When a child swings a toy robot's arm, the shoulder should click and then stay put, holding about 30 mN m in either direction over 180° of travel. This part turns with the arm on a square stub, 4.38 mm across flats and 3.9 mm long, which is split lengthwise into two halves that need holding together. An acetal leaf spring lies across the axis with its plain face 7.5 mm from it; the leaf carries a nose 1.6 mm high and 3.4 mm wide with 45° flanks. The arm's bearing has 0.3 mm of play, which must not make the clicks go slack. The yearly need is 400,000.

Acetal is tough enough for a press fit and stands the few, slow clicks of an arm moved by hand, even against a leaf of the same material. The wheel is injection moulded in it.

It has 24 teeth, one click every 15°, or 12 over the arm's travel. The tips lie at a 7 mm radius, which passes the leaf's plain face by 0.5 mm. The valleys lie at 6.4 mm. The free nose would reach to 5.9 mm from the axis, so the leaf is still bent by more than 0.5 mm in a valley and takes up the bearing's play. Both flanks of a tooth have the same slope, so the arm holds equally up and down.

The square hole is 0.04 mm smaller than the stub. Pressed on, the wheel binds the two halves together, with 3.3 mm of material between the hole's corners and the tooth valleys. At 3.4 mm wide it matches the nose. The mould parts in the middle of the width.

CAD program (build123d, mm):

```python
"""Detent wheel. Pushed on the arm's square stub, whose halves it binds; a rib inside the robot's body, just past the stub's end, keeps it there."""

import math
from build123d import *

def polar(centre, radius, angle):
    return centre[0] + radius * math.cos(math.radians(angle)), centre[1] + radius * math.sin(math.radians(angle))


TIGHT = 0.04
ROOT_KEY = 3.1
DETENT_R, DETENT_DEPTH, DETENT_TEETH, DETENT_W = 7, 0.6, 24, 3.4

with BuildPart() as wheel:
    with BuildSketch():
        Polygon(*(polar((0, 0), r, 360 / DETENT_TEETH * (k + share)) for k in range(DETENT_TEETH)
                  for r, share in ((DETENT_R - DETENT_DEPTH, 0), (DETENT_R, 0.4), (DETENT_R, 0.6))), align=None)
        RegularPolygon(ROOT_KEY - TIGHT * 0.7, 4, mode=Mode.SUBTRACT)
    extrude(amount=DETENT_W / 2, both=True)

result = wheel.part
```
